A welded machine base has a door at the back, and this upright plate carries its hinges. Measure from the floor and from the base's outer side face.

The plate covers the rear edge of an 8 mm side plate and meets a 20 mm deck whose top is at 535. A 56 mm square levelling pad fills the corner inside it at floor level.

The door reaches from 105 to 525 high. Its edge lies 80 mm in from the side face and must lap this plate by at least 10 mm. Two hinge leaves, 3 mm thick, sit on the rear face. Each takes two M5 x 10 screws, 54 mm in, at heights 142 and 158, and 442 and 458. An earth stud is welded on inside, 60 mm in and 420 up.

The door weighs about 4.1 kg, centred 298 mm from the hinge axis. Yearly need: 150, for dusty, unheated shops.

Two things set this plate's shape: the door's lap and the hinge screws. It is laser-cut from 8 mm S235, tapped, welded into the base and painted.

Above 100 mm it is 92 mm wide, so the door laps it by 12 mm. Below that it narrows to a foot 68 mm wide on the floor, which still covers the side plate's edge and the pad. The slope ends 5 mm under the door, so the lap is whole over the door's full height. The plate is 535 mm high, level with the deck.

The door hangs 298 mm from its axis on hinges 300 mm apart, so the upper one is pulled with 40 x 298 / 300 = 40 N. Four M5 threads straight in the plate hold that easily. With 3 mm of leaf, a 10 mm screw goes 7 mm deep, so its tip stays inside the 8 mm plate.

The part in OpenSCAD (millimetres):

```openscad
// Hinge stile.

$fn = 96;

BASE_W = 740;
DECK_Z = 535;
WALL = 8;
// a foot's width on the floor and at the top, and its height
SOLE = 68;
STILE = 92;
ARCH = 100;
DOOR_LAP = 12;
REAR_DOOR = [BASE_W - 2 * STILE + 2 * DOOR_LAP, 420];
REAR_DOOR_Z = 315;
HINGE_L = 60;
HINGE_OFF = 8;
HINGE_INSET = 60;
HINGE_LEAF = 26;

function span(size, middle = 0) = [middle - size / 2, middle + size / 2];

HINGE_X = BASE_W / 2 - REAR_DOOR[0] / 2 - HINGE_OFF;
HINGE_ZS = span(REAR_DOOR[1] - 2 * HINGE_INSET, REAR_DOOR_Z);
HINGE_AT = [8 - HINGE_LEAF, span(16, -HINGE_L / 4)];

module hinge_holes(d) {
    for (z = HINGE_ZS, dz = HINGE_AT[1])
        translate([HINGE_X + HINGE_AT[0], z + dz])
            circle(d = d);
}

module stile_outline() {
    polygon([[0, 0], [SOLE, 0], [STILE, ARCH], [STILE, DECK_Z], [0, DECK_Z]]);
}

module stile() {
    rotate([90, 0, 0])
        linear_extrude(height = WALL, center = true)
            difference() {
                stile_outline();
                hinge_holes(5);
            }
}

stile();
```
